- Job: hold the sensor that tells a palletizer whether a pallet stands beside its base.
- Sensor: M18 x 1 body with 50 mm of thread, 60 g. Its head is 24 mm across flats, and its nose stands 6 mm in front of its seat.
- Datum: the sensor's axis, level, 45 mm above the floor.
- The base's side wall is 8 mm mild steel with a 34 mm hole on that axis. The part goes behind the wall, inside a welded and coated frame.
- Pallets slide along the wall's outer face, so nothing may stand proud of it.
- A cross rib begins 52 mm to one side of the axis.
- The sensor is fitted from outside, with no access behind.
- Two per machine, 300 a year.

With no access behind the wall, a loose nut is out, so the part itself carries the thread. It is a laser-cut square of S235, tapped M18 x 1, tumbled, then welded to the wall's inner face and coated with the frame, with a screw plug in the thread to keep spatter and paint out.

At 8 mm thick it gives the sensor eight turns of thread. The seat then lies 8 mm behind the wall's outer face, and the 6 mm nose ends 2 mm below it, out of a pallet's way. Tapping the wall itself would leave the nose standing out.

The square measures 50 mm, which laps the 34 mm hole by 8 mm at the middle of each side and leaves an edge to weld. Its lower edge is 20 mm above the floor, and the rib is 27 mm away. The corners are rounded to 3 mm.

The part in CadQuery (millimetres):

```python
"""Sensor pad, lying flat: z is the sensor's axis, which is level in the machine, and the face at z = 8 goes against the wall."""

import cadquery as cq

PLATE_T = 8
SENSOR_D = 18
SENSOR_PAD = 50

result = (
    cq.Workplane("XY")
    .rect(SENSOR_PAD, SENSOR_PAD)
    .extrude(PLATE_T)
    .edges("|Z")
    .fillet(3)
    .faces(">Z")
    .workplane(origin=(0, 0, PLATE_T))
    .hole(SENSOR_D)
)
```
